Cover the front and sides of a robot's shin, which holds two ankle drives and their leads. Dimensions start at the knee axis: x forward, y sideways, z up.

- Fixing: the shin has a front face at x 16, with M3 threads at y 0, z −235 and −315.
- The drives' round housings, 42 mm in radius, lie at x 2, z −78 and −158, out to y ±31. A crank turns outside them on each side and reaches backward.
- Leads run in front of them, out to x 52 at z −72 and x 47 at z −145.
- Behind, the shin's spar is 30 mm wide; at the ankle it widens to 47 mm.
- The knee folds to 145°. The shin then enters a 78 mm wide slot in the thigh cover.
- The ankle axis is at z −390; the foot tilts 35° up.
- Knocks only, no working load. Indoors.
- 200 a year, the same piece for both legs.

At 200 a year a mould for this curved shell doesn't pay, so it is sintered in PA12, sanded and painted. The wall is 2 mm, enough for knocks.

The guard is symmetrical, so one piece fits either leg. It is 76 mm wide at most, which leaves 1 mm on each side in the thigh's slot. Its front lies at x 63 beside the upper drive and tapers downward, so the leads stay inside.

A long recess on each side clears the drive housings by 1 mm and leaves the cranks free. From z −201 upward everything behind x 2 is cut away, and the top edge slopes up toward the front, so the knee can fold. The lower front edge slopes too, which makes room for the rising foot.

Two 11 mm posts reach in to the shin's face. The M3 button heads sit deep in them, on 4.5 mm of nylon.

The model, in CadQuery:

```python
"""Shin guard."""

import math
import cadquery as cq

FAR = 500  # past any piece
SHIN = 390
HOLE, BORE = 3.4, 6.1  # M3
SHIN_SPAR = 15
SHIN_RING = 42
ANKLE_X, UPPER, LOWER = 2, -78, -158
FORK_IN = 13.5
NEEDLE_WIDE = 10
GUARD_ROWS = [(0, 37, -30, 72, 2.6), (80, 38, -34, 63, 3), (160, 37, -36, 54, 3), (210, 34, -33, 44, 2.7), (300, 29, -25, 31, 2.6), (404, 28, -20, 22, 3.2)]
GUARD_END = 8 - SHIN  # stops above the ankle pin to fit the printer
GUARD_FIX = [(0, -235), (0, -315)]
FIX_AT, GRIP = 16, 4.5


def section(x, half, low, high, fullness, mid):
    """The outline at depth x below the knee, widest at mid. Fullness 2 is an ellipse, 6 nearly a rectangle."""
    pull = min((8 * 0.5 ** (1 / fullness) - 4) / 3, 1)
    edges = []
    for wide, end, way in ((half, high, 1), (-half, high, -1), (-half, low, 1), (half, low, -1)):
        points = [(mid, wide), (mid + pull * (end - mid), wide), (end, pull * wide), (end, 0)][::way]
        edges.append(cq.Edge.makeBezier([cq.Vector(u, v, -x) for u, v in points]))
    return cq.Wire.assembleEdges(edges)


def even(rows, count=44):
    """Rows at even steps, on curves that pass through the given ones and never overshoot them."""
    steps = [math.hypot(b[0] - a[0], max(abs(v - u) for u, v in zip(a[1:4], b[1:4]))) for a, b in zip(rows, rows[1:])]
    rates = [[(v - u) / h for u, v in zip(a, b)] for a, b, h in zip(rows, rows[1:], steps)]
    slopes = [rates[0], *([2 * p * q / (p + q) if p * q > 0 else 0 for p, q in zip(a, b)] for a, b in zip(rates, rates[1:])), rates[-1]]
    out = []
    for i in range(count):
        s, k = i * sum(steps) / (count - 1), 0
        while k < len(steps) - 1 and s > steps[k]:
            s, k = s - steps[k], k + 1
        t, h = s / steps[k], steps[k]
        out.append([(1 + 2 * t) * (1 - t) ** 2 * a + t * (1 - t) ** 2 * h * p + t * t * (3 - 2 * t) * b + t * t * (t - 1) * h * q
                    for a, b, p, q in zip(rows[k], rows[k + 1], slopes[k], slopes[k + 1])])
    return out


def body(rows, wall=0):
    """A loft downward through rows (x, half, low, high, fullness), or with wall the room inside it, open at both ends."""
    inner = []
    for k, (x, half, low, high, fullness) in enumerate(rows):
        a, b = rows[max(k - 1, 0)], rows[min(k + 1, len(rows) - 1)]
        side, back, front = [wall * math.hypot(1, (b[i] - a[i]) / (b[0] - a[0])) for i in (1, 2, 3)]
        inner.append((x, half - side, low + back, high - front, fullness, (low + high) / 2))
    if wall:
        inner[0] = (inner[0][0] - 1, *inner[0][1:])
        inner[-1] = (inner[-1][0] + 1, *inner[-1][1:])
    return cq.Workplane(obj=cq.Solid.makeLoft([section(*r) for r in even(inner)]))


def along_screws(d, a, b):
    return cq.Workplane("YZ", origin=(FIX_AT + a, 0, 0)).pushPoints(GUARD_FIX).circle(d / 2).extrude(b - a)


ankle = (
    cq.Workplane("XZ")
    .center(ANKLE_X, (UPPER + LOWER) / 2)
    .slot2D(UPPER - LOWER + 2 * SHIN_RING + 2, 2 * SHIN_RING + 2, 90)
    .extrude(FAR, both=True)
)
behind = (
    cq.Workplane("XZ")
    .polyline([(-FAR, LOWER - SHIN_RING - 1), (ANKLE_X, LOWER - SHIN_RING - 1), (ANKLE_X, -44), (76, -1), (76, 9), (-FAR, 9)])
    .close()
    .extrude(FAR, both=True)
)

spar, fork = SHIN_SPAR + 0.5, FORK_IN + NEEDLE_WIDE + 0.5
shin = (
    cq.Workplane("YZ", origin=(-FAR, 0, 0))
    .polyline([(spar, 0), (spar, 60 - SHIN), (fork, 60 - SHIN), (fork, -FAR),
               (-fork, -FAR), (-fork, 60 - SHIN), (-spar, 60 - SHIN), (-spar, 0)])
    .close()
    .extrude(FAR - 1)
)

profile = (
    cq.Workplane("XZ")
    .polyline([(-60, 0), (-60, -280), (-11, 40 - SHIN), (-11, GUARD_END), (11, GUARD_END), (11, 26 - SHIN), (100, 140 - SHIN), (100, 0)])
    .close()
    .extrude(FAR, both=True)
    .edges(cq.selectors.NearestToPointSelector((-11, 0, 40 - SHIN))).fillet(60)
    .edges(cq.selectors.NearestToPointSelector((11, 0, 26 - SHIN))).fillet(20)
    .faces("<Z").edges("|Y").fillet(10)
)

guard = (
    body(GUARD_ROWS)
    .cut(body(GUARD_ROWS, 2).cut(along_screws(11, 0, 40)))
    .cut(ankle)
    .cut(behind)
    .cut(shin)
    .intersect(profile)
    .cut(along_screws(HOLE, 0, GRIP))
    .cut(along_screws(BORE, GRIP, GRIP + 40))
)

result = guard
```
